Two rectangular steel tubes are butt-welded end to end to make a guide for a sliding fork arm. Inside, at the joint, a part is needed that backs the weld and stops a plastic liner from creeping into it. The tubes' bore is 57.15 × 63.5 mm with corner radii of 4.8 mm. The liner must end 6.35 mm from the joint, and the arm's tail comes to 9.4 mm from the joint at the end of its travel. The arm slides without load, so the liner pushes with a few hundred newtons at most. 400 a year.

Both jobs suit a solid plate that straddles the joint. At 12.7 mm thick it reaches 6.35 mm to each side, so its face is the liner's stop, and the arm's tail still misses it by 3.1 mm.

The outline is 55.15 × 61.5 mm, 2 mm smaller than the bore each way, so it enters a raw tube without fitting. Its corners have a 3.8 mm radius to follow the bore. It is laid against one wall and welded in with the joint. S355, like the tubes, keeps the weld in one kind of steel. The plate is laser cut and needs no other work.

CAD program (build123d, mm):

```python
"""Tube plug. Backs the butt weld between a guide tube and its tail, and stops the liner short of the weld.

y runs along the tubes, whose joint is at y = -380; x and z start from the middle of the bore.
"""

from build123d import *

X, Y, Z = Vector(1, 0, 0), Vector(0, 1, 0), Vector(0, 0, 1)
HALF_INCH = 12.7
WELD_GAP = 1  # on each side, between the plug and the tubes' bore, with the plug in the middle
BACK_HALF = 620
TUBE_H = 82.55
TUBE_D = 76.2
TUBE_WALL = 9.525
TUBE_R = 14.3
GUIDE_L = 1000
TUBE_JOINT = BACK_HALF - GUIDE_L


def outline(*points):
    """A face through the points; a third number rounds that corner."""
    with BuildSketch() as sketch:
        Polygon(*[p[:2] for p in points], align=None)
        for u, v, radius in (p for p in points if len(p) == 3):
            fillet(sketch.vertices().sort_by_distance((u, v, 0))[0], radius)
    return sketch.sketch


def rect(u0, u1, v0, v1, radius=0):
    return outline(*[(u, v, radius) if radius else (u, v) for u, v in ((u0, v0), (u1, v0), (u1, v1), (u0, v1))])


def slab(axis, start, end, section, mode=Mode.ADD, frame=Location()):
    """Extrudes a section, drawn in the other two axes, from start to end along x, y or z."""
    plane = {"x": Plane.YZ.offset(start), "y": Plane.XZ.offset(-start), "z": Plane.XY.offset(start)}[axis]
    way = (frame * Pos({"x": X, "y": Y, "z": Z}[axis] * (end - start))).position - frame.position
    extrude(frame * plane.location * section, amount=way.length, dir=way.normalized(), mode=mode)


def tube_section(inset):
    return rect(inset - TUBE_D / 2, TUBE_D / 2 - inset, inset - TUBE_H / 2, TUBE_H / 2 - inset, TUBE_R - inset)


with BuildPart() as plug:
    slab("y", TUBE_JOINT - HALF_INCH / 2, TUBE_JOINT + HALF_INCH / 2, tube_section(TUBE_WALL + WELD_GAP))

result = plug.part
```
